Five hinges of a hand-guided arm each need a vertical pin, 300 a year in all. The pin turns with a block that is 100 mm high and has a 30 mm bore with a keyway for an 8 × 7 × 40 mm key. Measured from the block's mid-height, the inner rings of two 30 mm tapered roller bearings lie between 52.85 and 69.85 mm above and below, with spacers inside them and a 0.5 mm seal ring outside each. A self-locking KM6 locknut, M30 × 1.5 and 7 mm high, closes the stack from below; it needs no lock washer and no groove in the thread. Each bearing carries up to 7.6 kN sideways. A brake hub, 20 mm high, must be turned by the pin between 86 and 106 mm below mid-height, with 40 N·m. The pin goes in from above, the lower bearing, nut and brake from below. It works indoors and must come apart for service.

The pin carries bending and brake torque and needs a durable thread, so it is turned from 42CrMo4 in one chucking, which keeps both bearing seats in line. The flats and the keyway are milled afterwards.

The shank is 29.98 mm, a sliding fit, so that the locknut can draw up the inner rings. The bearings' small ends face the block, so each load acts at a pressure centre about 13 mm from the bearing's inner face, 15.9 mm from the block: 7.6 kN × 15.9 mm = 121 N·m, or about 46 MPa.

A 42 × 3 mm head rests on the upper seal ring and takes the nut's pull. Below the thread, a 20 mm tail with two flats 17 mm apart drives the brake hub. Even counted as a 17 mm round, it sees only 41 MPa at 40 N·m. The tail is thinner than the thread, so bearing and nut pass over it.

The keyway is 4 mm deep. An M8 thread in the head takes a puller.

CAD program (FreeCAD, mm):

```python
"""Pivot pin."""

import math
import FreeCAD as App
import Part
from FreeCAD import Vector

T_PLATE = 19.05
PITCH = {3: 0.5, 4: 0.7, 5: 0.8, 6: 1.0, 8: 1.25, 10: 1.5, 12: 1.75, 16: 2.0}
CORE = {3: 2.5, 4: 3.3, 5: 4.2, 6: 5.0, 8: 6.8, 10: 8.5, 12: 10.2, 16: 14.0}
DRILL_POINT = 140
UP = Vector(0, 0, 1)
FRONT = Vector(-1, 0, 0)
SIDES = (-1, 1)

LINK_H = 101.6
FORK_OUT = LINK_H / 2 + T_PLATE
PIN_D = 30
PIN_HEAD_D = 42
PIN_HEAD_H = 3
SEAL_T = 0.5
SLIDING_FIT = 0.02
PIN_THREAD_END, PIN_TAIL_D, PIN_FLATS, PIN_FLATS_Z, PIN_END = -79, 20, 17, -85, -106  # the tail that the brake grips
KEY_W = 8
KEY_H = 7
KEY_L = 40
KEY_SEAT = 4
PIN_TOP = FORK_OUT + SEAL_T + PIN_HEAD_H
PIN_HOLE = (8, 14)  # for a puller


def turned(profile):
    """The solid of a half section [(radius, z)], revolved about z."""
    points = [Vector(r, 0, z) for r, z in profile]
    face = Part.Face(Part.makePolygon(points + points[:1]))
    return face.revolve(Vector(0, 0, 0), UP, 360)


def drill_tool(m, depth):
    """What one tapped hole takes away, along z."""
    r, end = CORE[m] / 2, depth + 3 * PITCH[m]
    return turned([(0, -0.01), (m / 2, -0.01), (m / 2, depth), (r, depth), (r, end),
                   (0, end + r / math.tan(math.radians(DRILL_POINT / 2)))])


def slab(xs, ys, zs):
    size = [abs(b - a) for a, b in (xs, ys, zs)]
    return Part.makeBox(*size, Vector(min(xs), min(ys), min(zs)))


def centred(size):
    return -size / 2, size / 2


PIN_SHOULDER = FORK_OUT + SEAL_T
PIN_R = (PIN_D - SLIDING_FIT) / 2
PIN_OUT = [(PIN_TAIL_D / 2 - 1, PIN_END), (PIN_TAIL_D / 2, PIN_END + 1), (PIN_TAIL_D / 2, PIN_THREAD_END), (PIN_R - 1.2, PIN_THREAD_END), (PIN_R, PIN_THREAD_END + 1.2),
           (PIN_R, PIN_SHOULDER), (PIN_HEAD_D / 2, PIN_SHOULDER), (PIN_HEAD_D / 2, PIN_TOP - 1), (PIN_HEAD_D / 2 - 1, PIN_TOP)]


def key_outline(depth, wide=KEY_W):
    x, r = depth - PIN_D / 2, wide / 2
    h = KEY_L / 2 - r
    a, b = Vector(x, -r, -h), Vector(x, -r, h)
    c, d = Vector(x, r, h), Vector(x, r, -h)
    edges = [
        Part.LineSegment(a, b).toShape(),
        Part.Arc(b, Vector(x, 0, KEY_L / 2), c).toShape(),
        Part.LineSegment(c, d).toShape(),
        Part.Arc(d, Vector(x, 0, -KEY_L / 2), a).toShape(),
    ]
    return Part.Face(Part.Wire(edges))


pin = turned([(0, PIN_END), *PIN_OUT, (0, PIN_TOP)])
pin = pin.cut(key_outline(KEY_SEAT).extrude(FRONT * KEY_H))
for s in SIDES:
    pin = pin.cut(slab((s * PIN_FLATS / 2, s * PIN_D), centred(PIN_D), (PIN_END, PIN_FLATS_Z)))
hole = drill_tool(*PIN_HOLE)
hole.rotate(Vector(0, 0, 0), Vector(1, 0, 0), 180)
hole.translate(Vector(0, 0, PIN_TOP))
pin = pin.cut(hole)

result = pin
Part.show(result)
```
